Design the lower arm of a gauge stand. It joins the elbow to the foot's ball joint and houses the rod that locks that joint. Datum: the elbow's axis, which crosses the arm.

- The ball's centre is 128.5 mm out.
- Along the arm slides a 9.9 mm push rod, from 11.5 to 118.5 mm, where it presses on a cup, 17.8 mm across, behind the foot's ball. An 8 mm ball at its inner end must be fitted through the elbow.
- In the elbow slides a sleeve of 15.95 mm diameter.
- A friction ring seats on one side with a 45 degree cone, 20.6 mm across at 10 mm from the arm's centreline and narrowing to 17 mm.
- The foot's socket has an 18 mm bore and spins on the arm. A 1.6 mm wire ring, centred at 110.5 mm, ties them and must snap on.
- Tension: 4.2 kN when locked; bending: up to 3.9 N m.
- Low weight matters; coolant is present.
- 4,000 a year.

Weight hangs on the foot joint, so the link is aluminium 6061-T6, turned from bar. The smallest shank section, 15 mm outside and 10 mm inside, has 98 mm² and carries 4.2 kN at 43 MPa. The full 3.9 N m of bending would add 15 MPa there, 58 in all; the alloy yields at 276.

The hub is a 29 mm ball cut to 20 mm thick, which leaves metal round the 16 mm cross bore. That bore and the friction ring's countersink are cut in one set-up, so they share an axis.

A 10 mm bore runs from the hub to the far end. It is nearly 12 diameters deep, so it is deep-drilled and reamed.

The outer end is a 17.95 mm journal with a half-round groove for the wire. The ring bears there at about 108 MPa. A 30 degree nose opens the ring during fitting. The link stops at 116.9 mm, one wire's thickness short of the rod's end, so it can be pushed slightly too far and the ring can snap in.

The part in CadQuery (millimetres):

```python
"""Lower link. z runs along the link, y along the elbow's axis."""

from math import radians, sqrt, tan
import cadquery as cq

PLAY = 0.05
LENGTH, HUB, FACE, ROOT, TIP, COLLAR = 128.5, 29, 10, 15, 17, 21
BACK, ROD = 10, 10  # hub and rod
BORE, WIRE, RING_AT, CUP_BACK = 18, 1.6, 18, 10  # inside the socket
COVE = 1.2
WEDGE = 30
NOSE = 0.9
RING_SEAT = 20.6
HUB_BORE = 16


def link_outline():
    """(radius, z) from the hub out: shank, cove, journal and nose. The nose stops a wire short of the cup, for the ring to snap."""
    journal, collar, end = (BORE - PLAY) / 2, LENGTH - COLLAR, LENGTH - CUP_BACK - WIRE
    cove, nose = sqrt(COVE ** 2 - (TIP / 2 + COVE - journal) ** 2), NOSE * WIRE
    return [(ROOT / 2, sqrt(HUB ** 2 - ROOT ** 2) / 2), (TIP / 2, collar - cove), (journal, collar),
            (journal, end - nose / tan(radians(WEDGE))), (journal - nose, end)]


root, tip, *journal = link_outline()
end = journal[-1][1]

shank = (
    cq.Workplane("XZ")
    .moveTo(0, root[1])
    .lineTo(*root)
    .lineTo(*tip)
    .radiusArc(journal[0], COVE)
    .lineTo(*journal[1])
    .lineTo(*journal[2])
    .lineTo(0, end)
    .close()
    .revolve(360, (0, 0, 0), (0, 1, 0))
)

# half-round groove, as DIN 7993 gives it
groove = (
    cq.Workplane("XZ")
    .moveTo(BORE / 2, LENGTH - RING_AT)
    .circle(WIRE / 2)
    .revolve(360, (0, 0, 0), (0, 1, 0))
)

slab = (
    cq.Workplane("XY")
    .box(HUB + 1, FACE + BACK, 3 * LENGTH)
    .translate((0, (FACE - BACK) / 2, 0))
)

link = (
    shank.cut(groove)
    .union(cq.Workplane("XY").sphere(HUB / 2))
    .intersect(slab)
    .copyWorkplane(cq.Workplane("ZX", origin=(0, FACE, 0)))
    .pushPoints([(0, 0)])
    .cskHole(HUB_BORE, RING_SEAT, 90)
    .cut(cq.Workplane("XY").circle(ROD / 2).extrude(end))
)

result = link
```
